- Spreads the pressure of six M4 screw heads, 7 mm across, over the outer face of a plastic track wheel.
- Wheel: bore 48, six screws on a 58 mm circle at 0, 60, 120 degrees and so on; flat face out to 74 mm diameter.
- At the rear wheels a 47.94 mm hub spigot reaches into the ring, and a 48 mm cap sits on the spigot's end.
- Also at the rear, a 4 mm hexagon key has to pass through wheel and ring, parallel to the axle, on the same 58 mm circle at 90 and 270 degrees.
- At the rear the screws are only drawn snug. At the front each draws the ring down on an aluminium sleeve in the wheel, 6.35 mm outside and 4.2 inside, flush with the wheel's face. Mud and water.
- Needed: 40 a year, one kind for front and rear wheels.

This is a flat washer for six screws at once, so it is cut by laser from 2 mm 5052 sheet, tumbled to take off the edges and anodised against the wet.

The inside is 48.4 mm, which clears both spigot and cap. The outside is 70, within the wheel's flat face. The screw heads cover radii from 25.5 to 32.5 mm, so they lie wholly on metal. The six screw holes are 4.5 mm, so at the front the ring bears on the ends of the 6.35 mm sleeves.

A 4 mm key measures 4.6 over its corners, so two 5.5 mm holes let it through midway between screws. The front wheels don't need them, but with them one ring serves all four places.

CAD program (build123d, mm):

```python
"""Clamp ring."""

import math
from functools import cache
from build123d import *

CLEAR = {2.5: 2.9, 3: 3.4, 4: 4.5, 5: 5.5, 6: 6.6}  # clearance holes
HUB_D, HUB_FLANGE_D, HUB_BOLT_R, HUB_BOLTS = 48, 70, 29, 6
CLAMP_RING_T = 2
HOLDER_BOLT_R = HUB_BOLT_R
KEY_HOLE_D = 5.5  # through the rear wheel, for a 4 mm hexagon key
BELOW = (Align.CENTER, Align.CENTER, Align.MAX)


def polar(r, angle):
    return r * math.cos(math.radians(angle)), r * math.sin(math.radians(angle))


def ring(r, count, start=0):
    return [polar(r, start + 360 * k / count) for k in range(count)]


def at_height(z, points):
    return [Pos(x, y, z) for x, y in points]


def drill(places, d, depth):
    """Holes that go down their places' z."""
    with Locations(*places):
        Cylinder(d / 2, depth, align=BELOW, mode=Mode.SUBTRACT)


HUB_BOLT_CIRCLE = ring(HUB_BOLT_R, HUB_BOLTS)
KEY_HOLES = ring(HOLDER_BOLT_R, 2, 90)  # for the key to the screws behind the rear wheel, which come into line as it turns


@cache
def make_clamp_ring():
    with BuildPart() as clamp:
        with BuildSketch():
            Circle(HUB_FLANGE_D / 2)
            Circle(HUB_D / 2 + 0.2, mode=Mode.SUBTRACT)
            with Locations(*HUB_BOLT_CIRCLE):
                Circle(CLEAR[4] / 2, mode=Mode.SUBTRACT)
        extrude(amount=CLAMP_RING_T)
        drill(at_height(CLAMP_RING_T, KEY_HOLES), KEY_HOLE_D, CLAMP_RING_T)
    return clamp.part


result = make_clamp_ring()
```
